Main plate of a heavy-lift drone; it holds four arms from above and carries the electronics. Datum: aircraft's centre, y aft, mm.
- Arms (22 wide) at ±41° to x, both sides. On each: 4 mm ground bolts at radius 51 and 91, M4 at 101, M3 at 31.
- Load: 3.3 kN along an arm.
- M4 pillars: (±26.5, −212), (±22, −82), (±22, 85), (±22.5, 212).
- Air-cooled boards: M3 on 30.5 squares at y = −52, 52, 158, screwed from above only.
- 16 mm capacitors tied at y = ±103.
- Camera cheeks, 3 thick: 10 mm tabs at x = ±26, y = −198 and −176.
- Aerial holder: M4 at (±26, −157), 6 mm tube at (0, −157).
- Battery socket: M3 at (±22, 118), from below.
- Antenna mount: 2.9 mm screws at (±13, 212).
- Lined 28 mm lead passage in the centre.
- Strap slots, 3.5 wide, at x = ±29.5: 22 long at y = 96, 34 long at y = 173.
- 500 a year.

One flat plate can meet all these positions, so I mill it from 2 mm 6061-T6 sheet and anodise it. A narrow body, 441 mm long, carries the boards. Four ears follow the arms to radius 109 mm.

If an ear took all 3.3 kN at its outer ground bolt, it would have 3,300 / ((24 − 4) × 2) = 83 MPa, against about 240. Those holes are reamed to 4 mm, with a 0.3 mm lead-in on top, so that the shanks bear with next to no slack. An ear's two bolts must share the load: one alone would press on the 1.7 mm below its lead-in with 3,300 / (4 × 1.7) = 485 MPa, and a hole in this alloy yields at about 380. Shared, it is 243 MPa at each.

Boards and battery socket are screwed from one side, so their holes are 4.2 mm, for pressed M3 nuts. A 20 × 30 mm vent under each board leaves its underside open to the air. Pairs of slots beside the capacitors take their ties. The cheeks' slots have 0.1 mm of play, and round reliefs at their ends, because a cutter leaves no sharp corner.

The model, in CadQuery:

```python
"""Deck."""

import math
import cadquery as cq

SIDES = (1, -1)
M3_HOLE = 3.2
M4_HOLE = 4.2
PRESS_NUTS = {3: (6.3, 1.5, 4.2), 4: (7.9, 2, 5.4)}  # self-clinching: body diameter, height, hole
LEAD_IN = 0.3
PLATE_T = 3
DECK_T = 2
ARM_ANGLE = 41
CORNERS = {"front left": -ARM_ANGLE, "rear left": ARM_ANGLE, "rear right": 180 - ARM_ANGLE, "front right": ARM_ANGLE - 180}
ROOT_OPENING = 14
U_STACK, U_BOLTS, U_POST = 31, (51, 91), 101
FITTED_D = 4
TOP_R = 3.5
STRAP_W = 3.5
STANDOFFS = [(side * x, y) for x, y in ((26.5, -212), (22, -82), (22, 85), (22.5, 212)) for side in SIDES]
DECK_EDGE = [(11, -187), (20, -222), (31, -222), (31, -60), (46, -30), (46, 30), (31, 60), (31, 72), (35, 80), (35, 110), (30, 118),
             (30, 142), (35, 150), (35, 196), (29, 204), (29, 219)]
DECK_R = 3.5
EAR_END, EAR_W, EAR_ROOT_W = 109, 24, 38  # the deck reaches out along each arm
DECK_STRAPS = [(29.5, 96, 22), (29.5, 173, 34)]  # x, middle, length
DECK_VENT = (20, 30)  # under each speed controller and the transmitter
DECK_WINDOWS = [(18.5, -119, 54, 10), (12, 191, 22, 18)]  # x, middle, length, width
CHEEK_X = 26
CHEEK_TABS, TAB_PLAY, TAB_RELIEF = (-198, -176), 0.1, 1.3
LOWER_TABS = (10, 10)
HOLDER_SCREW_X, DIPOLE_Y = 26, -157
COAX_WAY = 6.4
TAIL_SCREW_X = 13
MODULE_PITCH = 30.5
ESC_Y = 52
CAN_D = 16
CAN_Y = 103
VTX_Y = 158
SOCKET_Y = 136
SOCKET_SCREW_X = 22
CRADLE_SCREW = 18
TIE_SLOT = (CAN_D / 2 + 1.4, 8)  # x, length


def polar(r, angle):
    return r * math.cos(math.radians(angle)), r * math.sin(math.radians(angle))


def on_arms(u):
    """The point at u on each arm's axis."""
    return [polar(u, angle) for angle in CORNERS.values()]


def both_sides(half):
    """A closed outline from its +x half."""
    return half + [(-x, y) for x, y in reversed(half)]


def both_edges(half):
    """A closed outline from its +y half."""
    return [(x, -y) for x, y in half] + half[::-1]


def module_holes(y):
    return [(a * MODULE_PITCH / 2, y + b * MODULE_PITCH / 2) for a in SIDES for b in SIDES]


MODULE_HOLES = [*module_holes(-ESC_Y), *module_holes(ESC_Y), *module_holes(VTX_Y)]
ARM_BOLTS = [spot for u in U_BOLTS for spot in on_arms(u)]
SOCKET_SCREWS = [(side * SOCKET_SCREW_X, SOCKET_Y - CRADLE_SCREW) for side in SIDES]
HOLDER_SCREWS = [(side * HOLDER_SCREW_X, DIPOLE_Y) for side in SIDES]
TAIL_Y = STANDOFFS[-2][1]
TAIL_SCREWS = [(side * TAIL_SCREW_X, TAIL_Y) for side in SIDES]


def holes(spots, d):
    return cq.Workplane("XY").pushPoints(spots).circle(d / 2).extrude(DECK_T)


def slots(x, y, length, width=STRAP_W):
    """A pair of slots along the body, one on each side."""
    return cq.Workplane("XY").pushPoints([(x, y), (-x, y)]).slot2D(length, width, 90).extrude(DECK_T)


def rounded(spots, width, length, r):
    return (
        cq.Workplane("XY")
        .pushPoints(spots)
        .box(width, length, DECK_T, centered=(True, True, False))
        .edges("|Z")
        .fillet(r)
    )


def windows(x, y, length, width):
    """A pair of windows along the body, one on each side."""
    return rounded([(x, y), (-x, y)], width, length, TOP_R)


def tab_slots(lengths):
    """Snug on the cheeks' tabs, with cutter reliefs at both ends."""
    cut = cq.Workplane("XY")
    for y, length in zip(CHEEK_TABS, lengths):
        relief_y = (length + TAB_PLAY) / 2 - TAB_RELIEF
        tabs = (
            cq.Workplane("XY")
            .pushPoints([(side * CHEEK_X, y) for side in SIDES])
            .rect(PLATE_T + TAB_PLAY, length + TAB_PLAY)
            .extrude(DECK_T)
        )
        reliefs = (
            cq.Workplane("XY")
            .pushPoints([(side * CHEEK_X, y + end * relief_y) for side in SIDES for end in SIDES])
            .slot2D(PLATE_T + TAB_PLAY + 2 * TAB_RELIEF, 2 * TAB_RELIEF)
            .extrude(DECK_T)
        )
        cut = cut.union(tabs).union(reliefs)
    return cut


def cross_plate(edge):
    """A body plate with an ear along each arm."""
    cross = cq.Workplane("XY").polyline(both_sides(edge)).close().extrude(DECK_T)
    ear = (
        cq.Workplane("XY")
        .polyline(both_edges([(U_STACK, EAR_ROOT_W / 2), (U_BOLTS[1], EAR_W / 2), (EAR_END, EAR_W / 2)]))
        .close()
        .extrude(DECK_T)
    )
    for angle in CORNERS.values():
        cross = cross.union(ear.rotate((0, 0, 0), (0, 0, 1), angle))
    return cross.edges("|Z").fillet(DECK_R)


deck = (
    cross_plate(DECK_EDGE)
    .cut(holes([(0, 0)], 2 * ROOT_OPENING))
    .cut(rounded([(0, -ESC_Y), (0, ESC_Y), (0, VTX_Y)], *DECK_VENT, DECK_R))
)
for strap in DECK_STRAPS:
    deck = deck.cut(slots(*strap))
for window in DECK_WINDOWS:
    deck = deck.cut(windows(*window))
deck = deck.cut(tab_slots(LOWER_TABS))
for side in SIDES:
    deck = deck.cut(slots(TIE_SLOT[0], side * CAN_Y, TIE_SLOT[1]))
deck = (
    deck.cut(holes([*STANDOFFS, *on_arms(U_POST), *HOLDER_SCREWS], M4_HOLE))
    .cut(holes(on_arms(U_STACK) + TAIL_SCREWS, M3_HOLE))
    .cut(holes(MODULE_HOLES + SOCKET_SCREWS, PRESS_NUTS[3][2]))
    .cut(holes([(0, DIPOLE_Y)], COAX_WAY))
    .faces(">Z")
    .workplane(origin=(0, 0, 0))
    .pushPoints(ARM_BOLTS)
    .cskHole(FITTED_D, FITTED_D + 2 * LEAD_IN, 90)
)

result = deck
```
